The ethanol-wiped base of a bench mixer (3,000 a year) carries a sprung drive, takes 100 N from a leaning hand and needs weight against a 5 N rotating shake. From mid-plan and bench level, a cover of 137 x 266 mm meets it at z 60, curving down forward from y 0 (R238 to 37°), with a lip 1.3 thick from 0.5 to 2.6 above the joint and 3.5 mm screws from below at (±50,−111,32) and (±50,115,68). A bottom plate at z 13 brings M5 screws at (±36.5,−84) and (±36.5,93.5); inside are M4 leaf-spring screws at (±42.5,81,24.6) and (±53.5,81,24.6), an M4 stop screw at (0,95,46.5) within a coil of 10 mm bore seated at z 17, drive landings at (±48,8,18), M3 board screws at (±47,−70,22), (±47,−4,22) and (−16,−4,22), an M4 earth screw at (−22,106,25), and a 27.5 x 31.5 mains inlet at x 25, z 38, needing 2.7 mm of wall.

Weight and many fixed heights point to a zinc die casting, which forms every post in one shot. Walls are 3.2 mm and lean in by 7° below the joint, so they leave the die freely. Only the inlet crosses the pull; it takes one slide, and its seat thins the wall to 2.7 mm.

The stop post is 8.5 mm across at its top and about 9.2 at the coil's seat, so the 10 mm coil slips over it. It is cored from below up to z 34, which leaves solid metal for the thread. The cover's screw columns are cored from both ends and meet at z 19, where the screw heads seat.

A tongue 2.5 mm high stands inside the cover's lip with 0.3 mm of side play. Threads are drilled and tapped after casting. They and the boss tops are masked from the powder coat, so the earth screw meets bare metal.

The part in CadQuery (millimetres):

```python
"""Lower housing."""

import math
import cadquery as cq

LENGTH, WIDTH, HEIGHT, BOW, REAR_R, FRONT_R = 266, 137, 114, 7, 11, 16
FOOT_H, BOTTOM_T, SEAM_Z, DECK_Z = 8, 5, 60, 90
SEAM_R = 238
RAMP = 37
UPPER_LEAN = 6
LOWER_LEAN = -7
CAST_WALL = 3.2
LIP_T = 1.3
LIP_H = 2.6
BASE_Z = FOOT_H + BOTTOM_T
FLOOR_Z = BASE_Z + CAST_WALL
FEET = [(x, y) for y in (-84, 93.5) for x in (-36.5, 36.5)]
CASE_X = 50
CASE_FRONT = -111
CASE_REAR = 115
CASE_SEAT_Z = 19
COLUMNS = [(x, y, top) for y, top in ((CASE_FRONT, 32), (CASE_REAR, 68)) for x in (-CASE_X, CASE_X)]  # heights
POWER_Z = 22
POWER_HOLES = [(x, y) for y in (-70, -4) for x in (-47, 47)] + [(-16, -4)]
INLET_X, INLET_Z, INLET_HOLE, INLET_WALL = 25, 38, (27.5, 31.5), 2.7
INLET = cq.Location(
    (INLET_X, LENGTH / 2 + (SEAM_Z - INLET_Z) * math.tan(math.radians(LOWER_LEAN)), INLET_Z),
    (LOWER_LEAN - 90, 0, 0),
) * cq.Location((0, 0, INLET_WALL - CAST_WALL))
EARTH_AT = (-22, 106)
EARTH_Z = 25
AXIS_Y = 53
SINK = 1.5
PLATE_Z = 48
LEAF_T, LEAF_X, LEAF_FRONT, LEAF_REAR = 0.4, 48, -45, 28
BLOCK = (20, 10)
BLOCK_H = 23
BLOCK_HOLES = [(-5.5, 0), (5.5, 0)]
CLAMP_T = 2
STOP_Y = 42
SPRING_D = 12
SPRING_Z = 17
BLOCK_Z = PLATE_Z - BLOCK_H
POST_Z = PLATE_Z - SINK
SEAT_Z = BLOCK_Z - LEAF_T
FRONT_BLOCKS, REAR_BLOCKS = ([(x, AXIS_Y + y) for x in (-LEAF_X, LEAF_X)] for y in (LEAF_FRONT, LEAF_REAR))
REAR_SCREWS = [(x + dx, y) for x, y in REAR_BLOCKS for dx, _ in BLOCK_HOLES]
PAN_HEADS = {2.2: (4.2, 1.8), 3: (5.6, 2.4), 3.5: (6.7, 2.6), 4: (8, 3.1), 5: (9.5, 3.7)}  # across and high
DOWN = cq.Vector(0, 0, -1)


def tan(degrees):
    return math.tan(math.radians(degrees))


def boss(x, y, z, d, depth, slope=1):
    """A drafted round that is d across at its top, z, and widens toward its foot."""
    return cq.Solid.makeCone(d / 2, d / 2 + depth * tan(slope), depth, cq.Vector(x, y, z), DOWN)


def rounded(width, height, radius):
    return cq.Sketch().rect(width, height).vertices().fillet(radius)


def plan(z, lean, inset):
    """The outline at height z of walls that lean away from the seam."""
    def step(y):
        return inset + tan(lean) * (z - SEAM_Z + SEAM_R - math.sqrt(SEAM_R**2 - y**2))
    nose, corner = -LENGTH / 2, BOW - LENGTH / 2
    side, rear, x, y = WIDTH / 2 - step(0), LENGTH / 2 - step(0), WIDTH / 2 - step(corner), corner + step(corner)
    left, right = (
        cq.Edge.makeTangentArc(cq.Vector(s * side, 0, 0), cq.Vector(0, -1, 0), cq.Vector(s * x, y, 0))
        for s in (-1, 1)
    )
    return (
        cq.Sketch()
        .segment((side, 0), (side, rear))
        .segment((side, rear), (-side, rear))
        .segment((-side, rear), (-side, 0))
        .edge(left)
        .arc((-x, y), (0, nose + step(nose)), (x, y))
        .edge(right)
        .assemble()
        .vertices(">Y").fillet(max(REAR_R - step(0), 2))
        .reset()
        .vertices("<Y").fillet(FRONT_R - step(corner + BOW))
        .reset()
    )


def walls(lean, inset, start, end):
    return (
        cq.Workplane("XY", origin=(0, 0, start))
        .placeSketch(plan(start, lean, inset))
        .extrude(end - start, taper=lean)
    )


def under_seam(rise=0):
    """All that lies under the seam, which bends down to the front."""
    z = SEAM_Z + rise

    def bend(angle):
        a = math.radians(angle)
        return -SEAM_R * math.sin(a), z - SEAM_R + SEAM_R * math.cos(a)

    return (
        cq.Workplane("YZ")
        .moveTo(0, z)
        .threePointArc(bend(RAMP / 2), bend(RAMP))
        .lineTo(bend(RAMP)[0], -HEIGHT)
        .lineTo(LENGTH, -HEIGHT)
        .lineTo(LENGTH, z)
        .close()
        .extrude(WIDTH, both=True)
    )


def tub(inset):
    """The solid form of the lower housing, inset from the skin."""
    body = walls(LOWER_LEAN, inset, BASE_Z + inset, SEAM_Z + 10)
    return body.faces("<Z").edges().fillet(3 - inset / 2)


def inlet_opening():
    """Snap-in opening for an IEC 60320 C14 inlet, in a seat that thins the wall to what its catches take"""
    opening = (
        cq.Workplane("XZ", origin=(INLET_X, LENGTH / 2 - 8, INLET_Z + 0.2))
        .placeSketch(rounded(INLET_HOLE[0] + 0.1, INLET_HOLE[1] + 0.3, 1))
        .extrude(-50, taper=-1)
    )
    seat = (
        cq.Workplane(cq.Plane(INLET))
        .placeSketch(rounded(INLET_HOLE[0] + 4, INLET_HOLE[1] + 4.5, 2.5))
        .extrude(45, taper=LOWER_LEAN - 2)
    )
    return opening.union(seat)


TAPPED = [*[(x, y, 26, 5, 26 - BASE_Z, 10.5) for x, y in FEET],
          *[(x, y, SEAT_Z, 4, SEAT_Z - BASE_Z, 7) for x, y in REAR_SCREWS], (0, AXIS_Y + STOP_Y, POST_Z, 4, 9.5, 8.5),
          *[(x, y, POWER_Z, 3, POWER_Z - BASE_Z, 7) for x, y in POWER_HOLES],
          (*EARTH_AT, EARTH_Z, 4, EARTH_Z - BASE_Z, 9.5)]
CORE_Z, TAP_DRILL = 34, {3: 2.5, 4: 3.3, 5: 4.2}  # the spring's post is cored from below up to CORE_Z


def make_lower_housing():
    tongue = walls(UPPER_LEAN, LIP_T + 0.3, 5, DECK_Z).intersect(under_seam(LIP_H - 0.1)).cut(under_seam(-1))
    housing = tub(0).intersect(under_seam()).union(tongue).cut(tub(CAST_WALL))

    for x, y, z in COLUMNS:
        housing = (
            housing
            .union(boss(x, y, z, 13 - 2 * (z - BASE_Z) * tan(1), z - BASE_Z - 1))
            .cut(boss(x, y, z, 4.2 + 2 * (z - CASE_SEAT_Z) * tan(1), z - CASE_SEAT_Z, -1))
            .cut(boss(x, y, CASE_SEAT_Z, 8, CASE_SEAT_Z - BASE_Z, 2.5))
        )
    for x, y, z, thread, depth, across in TAPPED:
        housing = housing.union(boss(x, y, z, across, z - BASE_Z - 1, 0.7))

    for x, y in REAR_BLOCKS:  # seats of the leaves, cored between their screws
        seat = (
            cq.Workplane("XY", origin=(x, y, SEAT_Z))
            .placeSketch(rounded(BLOCK[0] - 2, BLOCK[1], 1))
            .extrude(FLOOR_Z - 1 - SEAT_Z, taper=-1)
        )
        housing = housing.union(seat).cut(boss(x, y, SEAT_Z, 3.6, SEAT_Z - FLOOR_Z - 1, -1.5))
    for x, y in FRONT_BLOCKS:  # the lower leaf screws land on these
        pad = (
            cq.Workplane("XY", origin=(x, y, SEAT_Z - CLAMP_T - PAN_HEADS[4][1] - SINK))
            .slot2D(2 * BLOCK_HOLES[1][0] + 6, 6)
            .extrude(-3, taper=-5)
        )
        housing = housing.union(pad)

    housing = (
        housing
        .union(boss(0, AXIS_Y + STOP_Y, SPRING_Z, SPRING_D + 1, SPRING_Z - BASE_Z - 1, 5))
        .cut(boss(0, AXIS_Y + STOP_Y, CORE_Z, 3.4, CORE_Z - BASE_Z, 1.5))
    )

    level = housing.faces("|Z").filter(lambda f: abs(f.Center().z - FLOOR_Z) < 0.1)
    floor = max(level.vals(), key=lambda f: f.Area())
    roots = [edge for root in floor.innerWires() for edge in root.Edges()]
    housing = housing.newObject(roots).fillet(0.6)

    housing = housing.cut(inlet_opening())
    for x, y, z, thread, depth, across in TAPPED:
        top = cq.Vector(x, y, z)
        housing = housing.cut(cq.Solid.makeCylinder(thread / 2, depth, top, DOWN))
        if depth < z - BASE_Z:
            housing = housing.cut(cq.Solid.makeCylinder(TAP_DRILL[thread] / 2, z - CORE_Z, top, DOWN))
    return housing


result = make_lower_housing()
```
